- Closes the housing of a satellite's reaction wheel and keeps dirt out of it.
- Datum: the housing's flat rim, z = 0, on the wheel's axis.
- Rim: 86 mm inside and 104 mm outside diameter, with six M2.5 threads on a 98.6 mm circle. A 1.5 mm O-ring lies in the rim's own groove at 90.5 mm, and the cover must press it flat evenly.
- Rotor: 82 mm across up to z = 21.5, with a hub 16 mm across up to z = 25.5; the shaft's end and its nut, within 12 mm across, rise to z = 31.5.
- It spins at up to 5,000 rpm and must never touch.
- 10 g at launch, then vacuum.
- Three per satellite, 150 a year.

Everything here is round, so the cover is turned from 6061 in one piece and black anodised.

The inside follows the rotor. Its 86 mm bore leaves 2 mm round the rim. The roof rises from 23.5 mm at the wall to 33 mm over a flat middle 24 mm across, which clears the rim by about 2.6 mm and the shaft's end by 1.5 mm. A flat roof at full height would take up 9.5 mm more at the edge. The cone is also stiffer than a flat disc of the same 1.5 mm wall.

The flange is 2.5 mm thick, heavier than the wall, so that it presses the O-ring between the six screws too. It is 104 mm across like the housing, and the 4.5 mm screw heads clear the wall by 2.5 mm.

The model, in CadQuery:

```python
"""Wheel cover."""

import cadquery as cq

WHEEL_D = 104
WHEEL_BORE = 86
COVER_SCREW_R = 49.3
COVER_WALL, COVER_FLANGE, COVER_EAVE, COVER_PEAK, COVER_CROWN = 1.5, 2.5, 23.5, 33, 24
CLEAR = {2: 2.4, 2.5: 2.9, 3: 3.4, 4: 4.5, 5: 5.5}

COVER_SCREWS = cq.Workplane("XY").polarArray(COVER_SCREW_R, 30, 360, 6)

r, wall, eave, peak, crown = WHEEL_BORE / 2, COVER_WALL, COVER_EAVE, COVER_PEAK, COVER_CROWN / 2
cover = (
    cq.Workplane("XZ")
    .polyline([
        (r, 0.3),
        (r + 0.3, 0),
        (WHEEL_D / 2, 0),
        (WHEEL_D / 2, COVER_FLANGE - 0.3),
        (WHEEL_D / 2 - 0.3, COVER_FLANGE),
        (r + wall, COVER_FLANGE),
        (r + wall, eave + wall),
        (crown, peak + wall),
        (0, peak + wall),
        (0, peak),
        (crown, peak),
        (r, eave),
    ])
    .close()
    .revolve(360, (0, 0, 0), (0, 1, 0))
    .cut(COVER_SCREWS.circle(CLEAR[2.5] / 2).extrude(COVER_FLANGE))
)

result = cover
```
